Outer shell of a water-cooled servo motor, 2,000 a year. Sizes in mm; z runs rearward from the motor's mounting face, y is up.

- Shields butt at z 15 and z 290. M6 screws: front at (±39.5, ±66) and (±66, ±39.5); rear at (−39.5, 66) and every 90° from there.
- A liner enters from the rear: Ø134.8 to z 57, Ø137.8 to z 210, Ø139.08 from z 212 to 289.7. It has open water channels from z 68 to 190, and 2.5 O-rings in Ø134 grooves at z 62 and 196.
- Hold the liner against 72 N m without play, and earth it.
- Two G1/4 hoses on the +x side, at z 76.5 and 181.5; 6 bar.
- Four M10 × 35 hexagon screws on Ø165 at 45° enter sideways, through slots that open the 15 thick flange to its corners; their heads sit behind it and need a ring spanner, 12 round each.
- At most 100 from the axis and 8 kg.

The mass limit decides the material: this shell has about 2.4 litres of metal, which is 6.5 kg in aluminium and 19 kg in steel. It is turned from tube, so 2,000 a year need no casting tool, then milled, and painted black outside.

The outside is Ø175. Four notches, 40 long with R12 corners, leave 12.3 round each M10 screw. Under them the bore narrows to Ø135, which keeps 2.5 of wall; at Ø138 only 1 would remain. The step at z 57 also stops the liner.

The O-rings stand Ø139 when free. They pass the Ø139 rear seat unsqueezed, then a 20° ramp presses them into the Ø138 bore by a fifth of their cord. Shallow reliefs at both ports let the front ring relax as it passes the holes.

The rear seat is 0.08 tight on the liner, which gives grip and earth. Three 5 mm cross holes take pins against play.

CAD program (FreeCAD, mm):

```python
"""Water jacket."""

import math
import FreeCAD as App
import Part
from FreeCAD import Vector

FLANGE_T = 15
TIE_ACROSS, TIE_OUT = 39.5, 66  # the M6 screws that tie shields and housing
TIE_THREAD = 17
CHAMFER = 0.5
JACKET_END = 290
CHANNEL = 46
JACKET_D, NOTCH_L, NOTCH_R = 175, 40, 12  # the notches leave 12.3 round each M10 bolt, for its washer and a ring spanner
LINER_D = 138
NOSE_D, NOSE_END = 135, 57  # the liner is thinner under the notches, and stops on this step
LAND_D = 139
LAND_Z = 210
WATER_START = 68
WATER_W = 17
WATER_RIB = 4
WATER_RINGS = 6
WATER_Z = [WATER_START + i * (WATER_W + WATER_RIB) for i in range(WATER_RINGS)]
WATER_PORTS_Z = (WATER_Z[0] + WATER_W / 2, WATER_Z[-1] + WATER_W / 2)
G14_D = 13.157
G14_CORE = 11.8
G14_DEPTH = 12
SPOT_D = 20
SPOT_DEPTH = 1
PIN_Z = (36, 49, 266)
PIN_D = 5
PIN_FLOOR = 65
RELIEF_W, RELIEF_DEPTH = 12.5, 0.7  # let the front O-ring pass the ports
X, Y, Z = Vector(1, 0, 0), Vector(0, 1, 0), Vector(0, 0, 1)


def tan(degrees):
    return math.tan(math.radians(degrees))


def polar(radius, angle):
    return radius * math.cos(math.radians(angle)), radius * math.sin(math.radians(angle))


def turned(point, angle):
    return polar(math.hypot(*point), math.degrees(math.atan2(point[1], point[0])) + angle)


def at_height(points, z):
    return [Vector(x, y, z) for x, y in points]


REAR_TIES = [turned((-TIE_ACROSS, TIE_OUT), 90 * i) for i in range(4)]
FRONT_TIES = REAR_TIES + [(-x, y) for x, y in REAR_TIES]


def half_section(points):
    """A face to revolve about Z, from (diameter, z) points."""
    corners = [Vector(d / 2, 0, z) for d, z in points]
    return Part.Face(Part.makePolygon(corners + corners[:1]))


def tapped_hole(size, core, thread, drilled):
    """A blind tapped hole with its drill point, from z = 0 downward."""
    section = half_section([(0, 0), (size, 0), (size, -thread), (core, -thread), (core, -drilled), (0, -drilled - core / 2 / tan(70))])
    return section.revolve(Vector(), Z, 360)


def port_places():
    return [Vector(JACKET_D / 2 - SPOT_DEPTH, 0, z) for z in WATER_PORTS_Z]


def pin_places():
    """The floors of the pins' holes, which are drilled through the jacket into the liner once the two are shrunk together."""
    return [Vector(0, PIN_FLOOR, z) for z in PIN_Z]


def relief_outline(z):
    """A shallow ring in the jacket's bore with ramps of 20 degrees, from its rear end forward."""
    foot = RELIEF_W / 2 + RELIEF_DEPTH / tan(20)
    floor = LINER_D + 2 * RELIEF_DEPTH
    return [(LINER_D, z + foot), (floor, z + RELIEF_W / 2), (floor, z - RELIEF_W / 2), (LINER_D, z - foot)]


def jacket_bore(reliefs=()):
    """From the rear end forward: the land's seat, a ramp of 20 degrees for the O-rings, their bore, and the step that stops the liner."""
    ramp = LAND_Z - 2
    return [(LAND_D + 4 * tan(20), JACKET_END), (LAND_D, JACKET_END - 2), (LAND_D, ramp), (LINER_D, ramp - (LAND_D - LINER_D) / 2 / tan(20)),
            *[point for z in reliefs for point in relief_outline(z)], (LINER_D, NOSE_END), (NOSE_D + 2 * CHAMFER, NOSE_END),
            (NOSE_D, NOSE_END - CHAMFER), (NOSE_D, FLANGE_T + CHAMFER), (NOSE_D + 2 * CHAMFER, FLANGE_T)]


hole, wall = tapped_hole(6, 5, TIE_THREAD, TIE_THREAD + 3), (JACKET_D - LINER_D) / 2
jacket = half_section([(JACKET_D - 2 * CHAMFER, FLANGE_T), (JACKET_D, FLANGE_T + CHAMFER), (JACKET_D, JACKET_END - CHAMFER),
                       (JACKET_D - 2 * CHAMFER, JACKET_END), *jacket_bore(WATER_PORTS_Z[::-1])]).revolve(Vector(), Z, 360)

# room for the mounting screws
notch = Part.makeBox(CHANNEL, CHANNEL, NOTCH_L, Vector(-CHANNEL / 2, -CHANNEL / 2, FLANGE_T))
notch = notch.makeFillet(NOTCH_R, [e for e in notch.Edges if e.BoundBox.ZLength > NOTCH_L / 2])
cuts = [notch.translated(Vector(x, y, 0)) for x in (-1.5 * CHANNEL, 1.5 * CHANNEL) for y in (-1.5 * CHANNEL, 1.5 * CHANNEL)]

front_hole = hole.rotated(Vector(), X, 180)
cuts += [front_hole.translated(place) for place in at_height(FRONT_TIES, FLANGE_T)]
cuts += [hole.translated(place) for place in at_height(REAR_TIES, JACKET_END)]
cuts += [Part.makeCylinder(PIN_D / 2, JACKET_D / 2, place, Y) for place in pin_places()]
for place in port_places():  # water ports
    cuts.append(Part.makeCylinder(SPOT_D / 2, 2 * SPOT_DEPTH, place, X))
    cuts.append(Part.makeCylinder(G14_D / 2, G14_DEPTH, place, -X))
    cuts.append(Part.makeCylinder(G14_CORE / 2, wall + 2, place, -X))

for tool in cuts:
    jacket = jacket.cut(tool)

result = jacket.removeSplitter()
Part.show(result)
```
